The lights on a toy's spinning ring get their current through its axle, and this part brings the current to the turning axle. One is needed for each pole, so 200,000 a year.

Zero is the axle's centre, with y across it and z up. The axle there is a nickel-plated tube of 4.5 mm that turns at 500 rpm. A plastic post stands beside it at y = -9. Its top is 3.1 mm across, lies at z = 3.2 and has a pilot hole for a 1.4 mm screw. A fixed rib beside the post, 1.4 mm from its centre in the axle's direction, can stop the part from turning as the screw is driven.

A 0.5 mm lead has to be soldered on, away from the axle. The current is 0.24 A. A circuit board lies above at z = 10. The contact must hold through the knocks of hard landings.

Phosphor bronze springs, conducts and solders, so one strip can be foot, spring and terminal. It is stamped and bent from 0.12 mm sheet, 2.6 mm wide.

The flat foot is 4 mm long and has a 1.6 mm hole for the screw. Its edge lies 0.1 mm from the rib, which keeps it square. At the far end the strip turns up into a 2 mm high solder tag, so heat and lead stay away from the contact.

Toward the axle, a bend of 0.6 mm radius leads into a 9 mm blade. It slopes down by 7.6 deg and lies flat on the tube's upper side, 7.3 mm from the bend. The other 1.7 mm runs on past the contact, so the cut end doesn't scrape the plating.

This is the fitted shape. The free blade must be bent further down to press on the tube, and that angle is still to be set by test.

CAD program (CadQuery, mm):

```python
"""Brush. A contact blade with a solder tag; its foot lies on z = 0 round the screw."""

import math
import cadquery as cq

CLEAR_D = 1.6
TUBE_D = 4.5
BRUSH_Y = -9
BRUSH_Z = 3.2
BRUSH_THICK, BRUSH_WIDTH, BRUSH_ROOT, BRUSH_BLADE, BRUSH_TAG, BRUSH_RADIUS = 0.12, 2.6, 2, 9, 2, 0.6


def polar(radius, degrees, centre=(0, 0)):
    return (centre[0] + radius * math.cos(math.radians(degrees)), centre[1] + radius * math.sin(math.radians(degrees)))


BRUSH_REACH, BRUSH_DROP = -BRUSH_Y - BRUSH_ROOT, BRUSH_Z - BRUSH_RADIUS
BRUSH_ANGLE = math.degrees(math.atan2(BRUSH_DROP, BRUSH_REACH) - math.asin((TUBE_D / 2 - BRUSH_RADIUS) / math.hypot(BRUSH_REACH, BRUSH_DROP)))

t, r = BRUSH_THICK, BRUSH_RADIUS
knee, heel = (BRUSH_ROOT, -r), (-BRUSH_ROOT, r + t)
under, over = polar(r, 90 - BRUSH_ANGLE, knee), polar(r + t, 90 - BRUSH_ANGLE, knee)
brush = (
    cq.Workplane("YZ")
    .moveTo(-BRUSH_ROOT, 0)
    .lineTo(BRUSH_ROOT, 0)
    .threePointArc(polar(r, 90 - BRUSH_ANGLE / 2, knee), under)
    .lineTo(*polar(BRUSH_BLADE, -BRUSH_ANGLE, under))
    .lineTo(*polar(BRUSH_BLADE, -BRUSH_ANGLE, over))
    .lineTo(*over)
    .threePointArc(polar(r + t, 90 - BRUSH_ANGLE / 2, knee), (BRUSH_ROOT, t))
    .lineTo(-BRUSH_ROOT, t)
    .threePointArc(polar(r, 225, heel), (heel[0] - r, heel[1]))
    .lineTo(heel[0] - r, BRUSH_TAG)
    .lineTo(heel[0] - r - t, BRUSH_TAG)
    .lineTo(heel[0] - r - t, heel[1])
    .threePointArc(polar(r + t, 225, heel), (-BRUSH_ROOT, 0))
    .close()
    .extrude(BRUSH_WIDTH / 2, both=True)
    .cut(cq.Workplane("XY").circle(CLEAR_D / 2).extrude(2 * t, both=True))
)

result = brush
```
